Needed, 100 a year: a paddle that turns with a dredging auger at 60 rpm and keeps a sieve clear of rags and stones. The auger's core is 60 mm across and starts 93 mm from the head's middle, and its 8 mm flight, 180 mm across and 90 mm in pitch, starts at 97; the sieve curves round it at 94 mm radius, with slots from 68 to 126 mm from the middle. Next to it a gearbox cover ends 62 mm from the middle outside 65 mm radius and slopes out to 77 mm at 33 mm radius, and a 64 mm ring turns with the shaft. A jammed stone can meet the paddle's tip with the auger's full 300 N m.

The sieve's slots begin nearer the middle than the auger's core does, so the paddle has to reach inward past the end of the core. That makes it a flat plate with an overhang: 10 mm S355, cut on the laser.

Its tip runs at 92 mm radius, 2 mm off the sieve, and its inner edge follows the gearbox cover 3 mm away. It sweeps from 65 to about 115 mm from the middle, and the flight passes over the rest of the slots.

A stone at the tip pushes with 300/0.092 = 3.3 kN. The foot on the core is only 19 mm long, and alone it would see 3,260 × 62/317 = 640 MPa, far over yield. So the outer edge is cut to run along the flight and welded to it as well. The laser leaves that edge square while the flight slopes, so they touch along one face of the paddle only. At the other face a gap opens, 1.6 mm at the flight's rim and 4.7 mm at the core, and the weld has to fill it. The flight ends at 90 mm radius, so the weld is 60 mm long. With the stone up to 50 mm away from it, the stress is 3,260 × 50/1,000, about 160 MPa.

The part in CadQuery (millimetres):

```python
"""Wiper. Drawn as radius and distance along the auger. It stands on the core, and butts against the first flight a quarter turn from its start."""

import math
import cadquery as cq

SHROUD_R = 100
SIEVE_T = 6
WIPER_T, WIPER_GAP, WIPER_SIDE_GAP = 10, 2, 3  # a paddle on each auger sweeps its sieve, and the case's cover, at these distances
CASE_BORE = 132
CASE_HALF = 50
COVER_RIM = 12
COVER_CONE = 27
SLINGER_D = 64
CORE_D = 60
CORE_FROM = 93
AUGER_PITCH = 90
FLIGHT_T = 8
FLIGHT_FROM = 97

SIEVE_R = SHROUD_R - SIEVE_T


def flight_section(r0, r1):
    """Radius and half the height along the axis of a plate of even thickness."""
    return [(r, FLIGHT_T / 2 * math.hypot(1, AUGER_PITCH / (2 * math.pi * r))) for r in (r0, r0 + 8, r0 + 25, r1)]


tip, inner, hub = SIEVE_R - WIPER_GAP, CASE_HALF + COVER_RIM + WIPER_SIDE_GAP, SLINGER_D / 2 + WIPER_SIDE_GAP
flank = [(r, FLIGHT_FROM + AUGER_PITCH * (0.25 - math.atan(WIPER_T / 2 / r) / (2 * math.pi)) - h) for r, h in flight_section(CORE_D / 2, tip)]
wiper = (
    cq.Workplane("XY")
    .polyline([*flank, (tip, inner), (CASE_BORE / 2 + 1, inner), (hub, CASE_HALF + COVER_CONE + WIPER_SIDE_GAP), (hub, CORE_FROM + 1),
               (CORE_D / 2, CORE_FROM + 1)])
    .close()
    .extrude(WIPER_T)
    .edges(cq.selectors.NearestToPointSelector((hub, CORE_FROM + 1, WIPER_T / 2)))
    .fillet(2)
)

result = wiper
```
